- One of two plates that straddle a drone's arm and form a folding landing leg. Datum: hinge screw, x outward along the arm, z up, mm.
- Arm: 19.05 square tube, z -12 to 7. Hinge M3 at (0, 0); M3 lock bolt at (-36, 0) with the leg down.
- A stop pin fixed in the tube, 9.5 from the hinge and 15° above the x axis, has ends 3.3 to 3.5 across. It must end the swing at 0 and 55°, foot moving outward.
- Floor at z -142.5.
- Leg down: propeller tip at (-15, -50), disc outward from there. Leg up, propeller off: clear a motor at x 125, 14 in radius, reaching down to z -69.
- Beside the tube, stay within 53 of the hinge toward the body.
- Landing: 25 N upward at x -20, shared by both plates.
- Outdoors, 16,000 a year.

A straight leg from hinge to floor would stand in the propeller's path. This one runs back along the tube, drops on the body side and curves out again to the foot. At propeller height its edge is about 27 mm from the tip, and the same hollow faces the motor when the leg is up.

It is routed from 1.6 mm glass-epoxy; a curved flat shape costs no more to route than a straight one. At the knee the plate is about 28 mm wide. Half of 25 N on a 36 mm lever bends it to about 2 MPa there, and to about 3 MPa beside the straight slot above, so side knocks are what remains to be tested.

The arc slot is 3.8 mm wide, so the largest pin has 0.3 mm of play. Its ends are laid out to meet a 3.5 mm pin at 0 and 55°, with the lock holes in line at the first. Three M3 holes down the leg take spacers to the second plate. There is also a straight 4 mm slot and a spare hole.

The model, in build123d:

```python
"""Leg plate, drawn flat: x outward along the arm, y up. The hinge screw is at LEG_BOLT, (82, 2.5), not at the origin; the floor is at y -140."""

import math
from build123d import *

SHEET = 1.6  # black glass-epoxy (G10, FR4) without copper
M3_CLEAR = 3.3
AXIS_Z = 140.0  # centre line of the arms above the floor
LEG_BOLT = (82.0, 2.5)
LEG_LOCK = (46.0, 2.5)
LEG_SPARE_HOLE = (70.0, 1.0)
LEG_OUTLINE = [(96.5, 10.5, 3), (33, 11, 9), (30, -13, 10), (9, -44, 22), (56, -AXIS_Z, 3), (73.5, -AXIS_Z, 3),
               (38.5, -47, 24), (54, -9, 14), (96.5, -8, 5)]
LEG_SPACERS = [(25.0, -47.0), (44.0, -90.0), (62.0, -132.0)]
LEG_SLOT, LEG_SLOT_W = ((41.5, -17.0), (31.0, -35.0)), 4.0
LEG_FOLD = 55.0
LEG_PIN_R = 9.5
LEG_PIN_ANGLE = 15.0
LEG_PIN_FREE = 3.5
LEG_ARC_W = 3.8  # the arc slots pass the free pin


def rounded(corners):
    """A polygon through (x, y, radius) with every corner rounded."""
    with BuildSketch() as shape:
        with BuildLine():
            Polyline([c[:2] for c in corners], close=True)
        make_face()
        for x, y, radius in corners:
            fillet(shape.vertices().sort_by_distance((x, y, 0))[0], radius)
    face = shape.sketch.face()
    return face if face.normal_at().Z > 0 else -face


play = math.degrees((LEG_ARC_W - LEG_PIN_FREE) / 2 / LEG_PIN_R)  # the slot's ends touch the pin at 0 and at LEG_FOLD
with BuildPart() as plate:
    with BuildSketch():
        add(rounded(LEG_OUTLINE))
        with Locations(LEG_BOLT, LEG_LOCK, LEG_SPARE_HOLE, *LEG_SPACERS):
            Circle(M3_CLEAR / 2, mode=Mode.SUBTRACT)
        a, b = (Vector(p) for p in LEG_SLOT)
        SlotCenterPoint((a + b) / 2, a, LEG_SLOT_W, mode=Mode.SUBTRACT)
        with BuildLine(mode=Mode.PRIVATE):
            swing = CenterArc(LEG_BOLT, LEG_PIN_R, LEG_PIN_ANGLE - play, 2 * play - LEG_FOLD)
        SlotArc(swing, LEG_ARC_W, mode=Mode.SUBTRACT)
    extrude(amount=SHEET)

result = plate.part
```
